For the carriage of an extending arm, we need the bearing that runs on each fixed guide rod. The rods are hardened, 7.96 mm in diameter and 200 mm apart. The carriage is pushed midway between them.

Starting from the carriage's back face, there is a 10 mm thick bar with a 12.6 mm clearance hole, then a 15 mm thick split block with a 12 mm bore that can be pinched shut by a screw. Behind the back face only 1 mm is free at the end of travel. Ahead, the next fixed piece is 48 mm from that face.

Travel is 104 mm at 50 mm/s, with MoS2 grease. Sideways load reaches 290 N per rod in a hard landing on both front wheels. Surroundings are dry. Four pieces a year.

With the rods 200 mm apart and the push in the middle, uneven load tries to skew the carriage. A long bearing limits that, so the bush does not stop at the 15 mm block but runs back through the bar's clearance hole, 25 mm in all. It ends flush with the carriage's back face, where only 1 mm is free.

With 0.04 mm of play, it can tip by 0.04 / 25, about 0.09°. In the block alone it would be 0.15°. The load is mild: 290 N over 8 × 25 mm is 1.5 MPa.

It is a plain tube turned from phosphor bronze, 8 mm inside and 11.98 mm outside. That slides into the 12 mm block by hand, and the pinch screw holds it, so a worn one can be replaced without a press. All edges have 0.3 mm chamfers.

The model, in CadQuery:

```python
"""Block bush."""

import cadquery as cq

SLIP = 0.02
ROD_D = 8
BUSH_D = 12
SLIDER_T = 10
BLOCK_T = 15

BLOCK_BUSH_L = SLIDER_T + BLOCK_T  # it reaches back through the slider bar

result = (
    cq.Workplane("XY")
    .circle((BUSH_D - SLIP) / 2)
    .circle(ROD_D / 2)
    .extrude(BLOCK_BUSH_L)
    .faces("<Z or >Z")
    .edges()
    .chamfer(0.3)
)
```
